- A row of two or three sealed batteries, 3.6 kg each, stands in a steel tray on a vibrating mower deck. This part fills the gap at each end of the row and keeps the batteries from knocking against the steel.
- The gap is 4 mm between the battery's end face, 98 mm wide and 95 mm high, and a flat steel end plate.
- On a 45 degree bank three batteries lean on one end with 75 N.
- Batteries are lowered in from above, past the part, which must stay in place.
- Damp, dust, engine vibration at 38 Hz. At the front of each row the end plate also shields the battery from the exhaust, and gets warm.
- Volume: 1,200 a year.

A soft pad that is thicker than its gap stays in touch while everything shakes and takes up the batteries' tolerances. Foam 6 mm thick, squeezed to 4, is pressed by a third and still has room to give.

At 80 × 60 mm the pad lies well within the battery's end face, so small errors in placing it don't matter. The 75 N spreads over about 4,800 mm², or 16 kPa, which is gentle on foam and on the battery's case.

The sheet is self-adhesive and the pad sticks to the steel end plate, so a battery sliding down past it doesn't carry it along. It is cut on a steel-rule die, a cheap tool for a plain rectangle. The corners are rounded to 4 mm, so that they don't start to peel.

The foam is to be closed-cell EPDM sponge, which doesn't soak up the damp, with an acrylic adhesive, since a common rubber one softens on warm steel. Both stand about 100 °C. How warm the front end plates get beside the exhaust is still to be measured.

CAD program (CadQuery, mm):

```python
"""End pad."""

import cadquery as cq

PAD_T = 6


END_PAD = (80, 60, 4)


def foam_pad(length, width, radius):
    return (
        cq.Workplane("XY")
        .box(length, width, PAD_T, centered=(True, True, False))
        .translate((0, 0, -PAD_T))
        .edges("|Z")
        .fillet(radius)
    )


result = foam_pad(*END_PAD)
```
